This part closes one end of a water-filled roller drum and carries the filling port. Taking the drum's axis as datum, its rim meets a rolled steel shell of 355 mm bore, which is drawn tight on to it before the joint is made. At the centre it sits on a tube's 30 mm land, 8 mm long, against a shoulder. The port's boss has a 40 mm spigot, centred 138 mm from the axis. All three joints must be watertight. The drum sees 3.5 kPa in use and 10 kPa in a leak test, and a kerb jerk puts 625 N on the centre, square to the axis. It works outdoors and is drained after use. We need 2,000 a year.

The disc has to hold water, locate two parts and give the shell something round to close on. A flat blank does all of that, so I laser cut it from 3 mm S235, holes included, and weld it all round.

The rim is 355 mm, the shell's own bore, so the strapped shell grips it without a gap. The two holes are 30.4 and 40.4 mm, which gives 0.4 mm of play for setting in the tube and boss.

At 10 kPa the disc carries 0.01 × 99,000 = 990 N. Treated as a plain disc clamped at its rim, it sees 0.75 × 0.01 × (177.5 / 3)² = 26 MPa, so it needs no dishing or ribs. The 3 mm thickness also leaves 5 mm of the tube's land outside for the fillet weld. Between the port hole and the rim, 19 mm of plate remains.

The model, in CadQuery:

```python
"""Fill head."""

import cadquery as cq

DRUM_D = 360
SHELL_T, HEAD_T = 2.5, 3
FIT_UP = 0.4  # play on diameter where a piece is set in for welding
HEAD_D = DRUM_D - 2 * SHELL_T
PORT_R = 138
SPIGOT_D = 40
HEAD_SEAT_D = 30


def make_plain_head():
    return (
        cq.Workplane("XY")
        .circle(HEAD_D / 2)
        .circle((HEAD_SEAT_D + FIT_UP) / 2)
        .extrude(HEAD_T)
    )


head = make_plain_head().cut(
    cq.Workplane("XY")
    .center(PORT_R, 0)
    .circle((SPIGOT_D + FIT_UP) / 2)
    .extrude(HEAD_T)
)

result = head
```
